Overhead on a beach tower, a 15 mm shower pipe runs beside a 20 mm brace tube and needs holding to it. Both run level and parallel here. From the brace's axis, the pipe's axis lies 28 mm to the side and 17 mm lower. The straight stretch that they share is about 100 mm long. Someone may hang a towel on the pipe or pull at it, say 100 N in any direction, in salt air. One is fitted to each tower, 40 a year.

The axes are √(28² + 17²) = 32.8 mm apart, which leaves 15 mm between the two tubes. A small flat plate set square across them bridges that. It is laser cut from 3 mm sheet in 304 and welded at both ends.

Each end is cut to its tube's own curve, 20 mm and 15 mm in diameter, so the plate finds its distance by itself and the weld has a close seam. It tapers from about 14 mm at the brace to 10 mm at the pipe, following the bending moment.

The worst pull is along the pipe, across the plate's thin side. At the brace, 100 N × 23 mm / 21 mm³ gives about 110 MPa, roughly half of the yield strength.

The model, in build123d:

```python
"""Brace tab."""

from build123d import *

CUT = Mode.SUBTRACT
POST_X = 240
THIN_D = 20
BRACE_Z = 1957
PIPE_D = 15
PIPE_X = -212
PIPE_Z = 1940
TAB_T = 3


def holes(points, d):
    """Round holes in a sketch."""
    with Locations(*points):
        Circle(d / 2, mode=CUT)


BRACE_TO_PIPE = Vector(PIPE_X + POST_X, 0, PIPE_Z - BRACE_Z)
span = BRACE_TO_PIPE.length
d = THIN_D

with BuildPart() as tab:
    with BuildSketch():
        Polygon((0, -0.4 * d), (span, -0.3 * PIPE_D), (span, 0.3 * PIPE_D), (0, 0.4 * d), align=None)
        holes([(0, 0)], d)
        holes([(span, 0)], PIPE_D)
    extrude(amount=TAB_T)

result = tab.part
```
